This part joins a hand pump's piston seal to its lever, and pulls with up to 100 N. Take the piston's front face as zero. The bore is 30 mm and widens slightly toward the rear. A nitrile cup with a base 1.5 mm thick and a 10.6 mm hole, then a 1.5 mm clamping ring with an 11.3 mm hole, sit behind the head, pressed forward by a spring. The lever's 3 mm cross pin is 58 mm back, in a fork 3.3 mm wide. On the way the part passes through a fixed slot 4.4 mm wide and 9.4 mm high, centred 0.6 mm above the bore's axis, 52 to 54 mm back at rest and 27 to 29 mm back at the end of the stroke, and mustn't touch it while its pin end rocks upward by up to 2.4°.

Head and rod come out as one acetal moulding, which slides on the pin and the greased bore without a bush. It is drawn along its axis, so no parting line crosses the cup's seat.

The head is 29.4 mm across and 2.5 mm thick, which leaves 0.3 mm a side for rocking. A flat on its edge, 0.6 mm deep, keeps the gate's scar off the bore. Behind it an 11 mm hub, 3 mm high, stretches the cup's hole and centres the ring; it is hollowed from the front to keep the wall even.

The rod is a flat blade, 3.8 × 7.6 mm at the root, tapering with draft to about 2.6 mm thick at the eye, so it clears both slot and fork. Cross ribs stiffen its first 15 mm and end before they could reach the slot. The eye is 6.2 mm across with a 3.2 mm hole: 100 N over 2 × 1.5 × 2.6 mm gives 13 MPa.

The model, in FreeCAD:

```python
"""Piston rod."""

from math import cos, radians, tan
import FreeCAD as App
import Part
from FreeCAD import Vector

CORE_DRAFT = 0.6
PLAY = 0.2
BORE_X = 17
PIVOT_X = 88.5
PIVOT_Z = -39
PISTON_X = BORE_X + 0.6  # at rest the lever holds the piston 0.6 mm off the bore's front end, which is at BORE_X
HEAD_R, HEAD_T, HEAD_ROUND, SEAT_R, GATE_FLAT = 14.7, 2.5, 0.6, 5.5, 0.6
ROD_D, BLADE_T, ROD_RIB_T, ROD_RIB_L, EYE_R = 7.6, 3.8, 2.4, 15, 3.1
LEAN = 22
PIN_D = 3
PIN_OFFSET = 2.6
PIN_X = PIVOT_X + PIN_OFFSET / cos(radians(LEAN)) + PIVOT_Z * tan(radians(LEAN))


def drafted_bar(width, depth, height):
    """A bar on the head, width along x and depth along y, that narrows upwards."""
    x, y = width / 2, depth / 2
    inset = height * tan(radians(CORE_DRAFT))
    bar = Part.makeWedge(
        -x, HEAD_T, -y, -y + inset, -x + inset,
        x, HEAD_T + height, y, y - inset, x - inset,
    )
    # a wedge narrows along y, so stand it up
    return bar.rotated(Vector(0, 0, 0), Vector(1, 0, 0), 90)


# Head, seat for the cup, and a ribbed blade with an eye
eye = PIN_X - PISTON_X
head = Part.makeCylinder(HEAD_R, HEAD_T).common(
    Part.makeBox(  # a flat keeps the gate's scar off the bore
        2 * HEAD_R,
        3 * HEAD_R,
        HEAD_T,
        Vector(-GATE_FLAT - HEAD_R, -1.5 * HEAD_R, 0),
    )
)
rims = [e for e in head.Edges if e.BoundBox.ZLength < HEAD_T / 2]
head = head.makeFillet(HEAD_ROUND, rims)

# The blade starts overlong, and is trimmed round at the eye
blade = drafted_bar(BLADE_T, ROD_D, eye + ROD_D - HEAD_T)
arc = Part.Arc(
    Vector(-BLADE_T, -EYE_R, eye),
    Vector(-BLADE_T, 0, eye + EYE_R),
    Vector(-BLADE_T, EYE_R, eye),
).toShape()
outline = Part.makePolygon(
    [
        Vector(-BLADE_T, EYE_R, eye),
        Vector(-BLADE_T, ROD_D, eye),
        Vector(-BLADE_T, ROD_D, eye + 2 * ROD_D),
        Vector(-BLADE_T, -ROD_D, eye + 2 * ROD_D),
        Vector(-BLADE_T, -ROD_D, eye),
        Vector(-BLADE_T, -EYE_R, eye),
    ]
)
trim = Part.Face(Part.Wire([arc] + outline.Edges)).extrude(Vector(2 * BLADE_T, 0, 0))
rib = drafted_bar(ROD_D, ROD_RIB_T, ROD_RIB_L)
seat = Part.makeCylinder(SEAT_R, HEAD_T + 3)
recess = Part.makeCone(SEAT_R - 1.8, SEAT_R - 2.2, HEAD_T + 1)
pin_hole = Part.makeCylinder(
    (PIN_D + PLAY) / 2, 2 * BLADE_T, Vector(-BLADE_T, 0, eye), Vector(1, 0, 0)
)

result = (
    head.multiFuse([blade.cut(trim), rib, seat])
    .cut(recess)
    .cut(pin_hole)
    .removeSplitter()
)
Part.show(result)
```
